Design the rear cap of a 29 V brushed motor in a dry, warm box; a cut-out on the motor opens at 110 °C. Distances run outward from the steel tube's end.

The tube is 63.5 mm outside and 56.5 inside, with a timing notch 4 wide and 2.5 deep. The 20 mm commutator reaches out to 12.7. A bearing of 19 mm outside sits from 19 to 25; it takes 65 N of outward thrust, preload included, and 115 N in a knock. Two carbons, 5 x 8 x 16, press on the commutator from opposite sides, centred at 8. Each carbon with its spring and 6.5 x 9.5 x 0.6 end plate ends 35.3 mm from the axis, and must be changeable from outside. A metal terminal closes each end, with a 2.9 mm tapping screw 8.2 mm beside the carbon and 3.5 mm further out. A lead 1.8 mm thick crosses the cap's outer face to the far brush.

Two M4 tie screws pass at 25 mm radius, on a line 125 degrees from the carbons; the notch lies on it. We build 50,000 a year.

The cap must insulate live brushes beside sparks, stay stiff when hot, and hold a bearing true. Glass-filled PBT of flame class V0 does this, and moulding puts both brush holders into the same piece.

The cap's spigot is 56 mm across and enters the tube by 2.5 mm; six small ribs take up the play and centre it. Ribs that only just reached the tube's bore at their foot would be 0.1 mm short of it at their tip, because of their draft, and some play would stay. So they stand 0.15 mm further out: they overlap the bore by 0.15 mm at their foot and 0.05 mm at their tip, and are crushed to fit as the cap goes in. A key in the notch sets the brush angle. Pillars on the floor guide the tie screws.

The holders start 11.6 mm from the axis, 1.6 mm off the commutator. Their tunnels narrow inward, to about 5.1 x 8.1 mm at the inner end, so slides can draw outward and the carbon is still guided near the commutator.

Moulding alone wouldn't hold the bearing's fit, so its seat is bored afterward to 18.94 mm. A shoulder 2 mm wide behind it takes the thrust: 115 N over 89 mm² of contact is 1.3 MPa, too little to creep. Inside corners at the floor have a 1 mm radius. A slotted rib outside grips the lead that crosses to the far brush. A slot 1.8 mm wide at the bottom would be 1.86 mm at the mouth, and the 1.8 mm lead would lie loose. So the slot is 0.2 mm narrower: 1.6 mm at the bottom and 1.66 mm at the mouth.

CAD program (CadQuery, mm):

```python
"""Brush cap."""

import math
import cadquery as cq

BODY_D = 63.5
BODY_BORE = 56.5
BODY_Z0 = 39
BODY_KEY_W, BODY_KEY_H = 4, 2.5  # times the brushes to the magnets
TIE_R = 25
COMMUTATOR_D = 20
SHAFT_Z = 14
B626 = (6, 19, 6, 10.2)
CAP_Z, CAP_WALL, CAP_SPIGOT, CAP_PLAY, CAP_BOSS_Z = 23.3, 2.4, 2.5, 0.5, 11
CAP_D, CAP_ROOT = 61.5, 1
BRUSH_Z = 31
BRUSH_ANGLE = -35
BRUSH_A = 5
BRUSH_B = 8
BRUSH_L = 25.6
BRUSH_CAP = 1.5
BRUSH_CAP_T = 0.6
HOLDER_IN, HOLDER_WALL = 11.6, 2.2
HOLDER_END = BRUSH_L + math.sqrt(COMMUTATOR_D**2 - BRUSH_A**2) / 2
TERMINAL_SCREW = (8.2, -3.5)
CAP_RIB_H, CAP_SLOT_R, CAP_SLOT_H = 4.5, 16, 3
PRESS = 0.03
LEAD_D = 1.8
Z_AXIS = ((0, 0, 0), (0, 0, 1))


def lean(height, draft):
    return height * math.tan(math.radians(draft))


def turned(points):
    """The outline (r, z) revolved about z."""
    return cq.Workplane("XZ").polyline(points).close().revolve(360, (0, 0, 0), (0, 1, 0))


def peg(x, y, d, z0, z1, draft=1):
    """A round of d at z0 that narrows toward z1."""
    return turned([(0, z0), (d / 2, z0), (d / 2 - lean(abs(z1 - z0), draft), z1), (0, z1)]).translate((x, y, 0))


def block(x0, x1, y0, y1, z0, z1, draft=1):
    """A block of these sizes at z0, that narrows toward z1."""
    way = 1 if z1 > z0 else -1
    plane = cq.Plane(((x0 + x1) / 2, (y0 + y1) / 2, z0), (1, 0, 0), (0, 0, way))
    return cq.Workplane(plane).rect(x1 - x0, y1 - y0).extrude(abs(z1 - z0), taper=draft)


def inside_corners(part):
    """The edges in which two faces of the part meet in a sharp inside corner."""
    solid = part.solids().val()

    def is_corner(edge):
        faces = edge.ancestors(solid, "Face").Faces()
        if len(faces) != 2:
            return False
        middle = edge.positionAt(0.5)
        n1, n2 = [face.normalAt(middle) for face in faces]
        return n1.cross(n2).Length > 0.5 and solid.isInside(middle + (n1 - n2) * 0.02)

    return part.edges().filter(is_corner)


def rib(a, b, thick, z0, z1, draft=1):
    """A straight rib from a to b."""
    run_x, run_y = b[0] - a[0], b[1] - a[1]
    return (
        block(0, math.hypot(run_x, run_y), -thick / 2, thick / 2, z0, z1, draft)
        .rotate(*Z_AXIS, math.degrees(math.atan2(run_y, run_x)))
        .translate((*a, 0))
    )


def brush_tunnel():
    """The carbon's guide, the seat of its cap, and the hole of the terminal's screw."""
    w, h, seat = BRUSH_A / 2 + 0.1, BRUSH_B / 2 + 0.1, BRUSH_CAP / 2
    tunnel = (
        block(-w - 0.18, w + 0.18, -h - 0.18, h + 0.18, HOLDER_END, HOLDER_IN - 3, 0.5)
        .union(block(-w - seat, w + seat, -h - seat, h + seat, HOLDER_END, HOLDER_END - BRUSH_CAP_T))
        .union(peg(*TERMINAL_SCREW, 2.4, HOLDER_END, HOLDER_END - 9.8, 0.5))
    )
    # x across the brush, y up, z out along the holder; the origin lies on the motor's axis
    brush_way = cq.Location(cq.Plane((0, 0, BRUSH_Z), (0, 1, 0), (1, 0, 0)))
    return cq.Workplane(obj=tunnel.val().moved(brush_way))


def make_brush_cap():
    """The motor's rear cap, with its brush holders along x. The tube's end lies at z = 39, and z points into the tube."""
    r, spigot, seat, floor = CAP_D / 2, (BODY_BORE - CAP_PLAY) / 2, (B626[1] - 2 * PRESS) / 2, CAP_Z + CAP_WALL
    top, half, roof = BODY_Z0 + CAP_SPIGOT, BRUSH_A / 2 + HOLDER_WALL + 0.3, BRUSH_Z + BRUSH_B / 2 + HOLDER_WALL
    tie_angles = (90 - BRUSH_ANGLE, 270 - BRUSH_ANGLE)

    cap = turned([
        (0, CAP_BOSS_Z), (seat + CAP_WALL - 0.2, CAP_BOSS_Z), (seat + CAP_WALL + 0.2, CAP_Z), (r - 0.3, CAP_Z),
        (r, BODY_Z0), (spigot, BODY_Z0), (spigot, top - 0.5), (spigot - 0.4, top),
        (spigot - 1.6, top), (spigot - 1.9, floor), (0, floor),
    ])

    holder = block(HOLDER_IN, HOLDER_END + 1, -half, half, CAP_Z, roof, 0.6)
    terminal = block(HOLDER_END - 11.5, HOLDER_END + 1, 0, TERMINAL_SCREW[0] + 3.4, CAP_Z, BRUSH_Z + TERMINAL_SCREW[1] + 3.4, 0.6)
    end = cq.Workplane("XY").box(2, BODY_D, BODY_D, centered=(False, True, True)).translate((HOLDER_END, 0, BRUSH_Z))
    for turn in (0, 180):
        cap = (
            cap.union(holder.rotate(*Z_AXIS, turn))
            .union(terminal.rotate(*Z_AXIS, turn))
            .cut(end.rotate(*Z_AXIS, turn))
        )
    for angle in tie_angles:
        cap = cap.union(peg(TIE_R, 0, 8.4, floor - 0.5, BODY_Z0 - 1, 0.6).rotate(*Z_AXIS, angle))

    cap = (
        inside_corners(cap)
        .filter(lambda edge: math.hypot(edge.positionAt(0.5).x, edge.positionAt(0.5).y) < spigot - 1)
        .filter(lambda edge: edge.BoundingBox().zmin < floor + 0.1)
        .fillet(CAP_ROOT)
    )

    cap = cap.cut(turned([
        (0, floor), (seat + 0.9, floor), (seat + 0.3, SHAFT_Z + B626[2] + 1), (seat, SHAFT_Z + B626[2]),
        (seat, SHAFT_Z), (seat - 2, SHAFT_Z), (seat - 2, SHAFT_Z - 0.8), (0, SHAFT_Z - 0.8),
    ]))

    for angle in range(30, 390, 60):  # crush ribs centre it in the tube; they overlap its bore by 0.15 at their foot
        cap = cap.union(peg(BODY_BORE / 2 - 0.55, 0, 1.4, BODY_Z0, top - 0.6, 3).rotate(*Z_AXIS, angle))

    key = rib((spigot - 1, 0), (r - 0.4, 0), BODY_KEY_W - 0.3, BODY_Z0, BODY_Z0 + BODY_KEY_H - 0.6, 3)
    cap = cap.union(key.rotate(*Z_AXIS, 90 - BRUSH_ANGLE))

    lead_rib = rib((seat + 1, 0), (TIE_R - 5, 0), 1.8, CAP_Z, CAP_Z - CAP_RIB_H)
    tie_hole = peg(TIE_R, 0, 4.6, top, CAP_Z - 1, 0.5)
    slot = rib((CAP_SLOT_R, -2), (CAP_SLOT_R, 2), LEAD_D - 0.2, CAP_Z - CAP_RIB_H + CAP_SLOT_H, CAP_Z - CAP_RIB_H, -0.55)  # grips the far brush's lead
    for angle in tie_angles:
        cap = (
            cap.union(lead_rib.rotate(*Z_AXIS, angle))
            .cut(tie_hole.rotate(*Z_AXIS, angle))
            .cut(slot.rotate(*Z_AXIS, angle))
        )

    for turn in (0, 180):
        cap = cap.cut(brush_tunnel().rotate(*Z_AXIS, turn))
    return cap


result = make_brush_cap()
```
